Between a felling head's rotator and the joint it hangs from sits a plate that carries everything below. Measured from the rotator's axis, the rotator's 200 mm flange takes six M16 screws on a 173 mm circle, the first on the +x axis, put in from above. Welded on top are two 15 mm lugs, at y 42 to 57 and -57 to -42. Both run from x -62 to 62, and the front one goes on to x 133. A damper's 12 mm lug stands at y -105 to -93, x 69 to 133, and a small gusset at x 117 to 127, y -42 to 18. Against the inner faces of the main lugs stand two 20 mm stops, x -95 to 95, which take blows of up to 3 kNm each. With jerks, the pull is 33 kN. It works outdoors, and 60 are needed a year.

The pull enters at the lugs and leaves at the screws, the nearest row of which is only 25 mm further out. Half of 33 kN on that lever is 0.41 kNm. Over 200 mm of a 25 mm plate this is about 20 MPa. If both stops are struck together, 6 kNm pulls the outermost screw with about 23 kN, which an M16 carries easily.

It is laser cut from S355, which welds to the lugs. The outline is a 105 mm radius round the flange, drawn out on one side to two rounded corners under the damper's lug and the gusset. It stands 5 to 9 mm beyond that lug, which leaves room for the weld.

The six holes are 17.5 mm and are drilled after welding, since the weld heat would shift them. A 24 mm screw head beside a main lug keeps 6 mm from its face.

CAD program (CadQuery, mm):

```python
"""Hanger plate."""

import math
import cadquery as cq

ROTATOR_PCD = 173
HANGER_T = 25
CLEAR = {3: 3.4, 5: 5.5, 6: 6.6, 8: 9, 10: 11, 12: 13.5, 16: 17.5}


def polar(r, angle, about=(0, 0)):
    return about[0] + r * math.cos(math.radians(angle)), about[1] + r * math.sin(math.radians(angle))


def heading(a, b):
    return math.degrees(math.atan2(b[1] - a[1], b[0] - a[0]))


def outward(a, b):
    """The heading of the normal of the line that runs anticlockwise from one circle (x, y, radius) to the next."""
    return heading(a, b) - math.degrees(math.acos((a[2] - b[2]) / math.dist(a[:2], b[:2])))


def belt(*wheels):
    """An outline that runs anticlockwise round circles (x, y, radius); a negative radius is a hollow, 0 a corner."""
    spans = [(polar(a[2], outward(a, b), a), polar(b[2], outward(a, b), b)) for a, b in zip(wheels, wheels[1:] + wheels[:1])]
    outline = cq.Workplane("XY").moveTo(*spans[0][0])
    for (_, end), (then, _) in zip(spans, spans[1:] + spans[:1]):
        outline = outline.lineTo(*end)
        if math.dist(end, then) > 1e-6:
            outline = outline.tangentArcPoint(then, relative=False)
    return outline.close()


result = (
    belt((0, 0, 105), (128, -102, 12), (128, 25, 12))
    .polarArray(ROTATOR_PCD / 2, 0, 360, 6)
    .circle(CLEAR[16] / 2)
    .extrude(HANGER_T / 2, both=True)
)
```
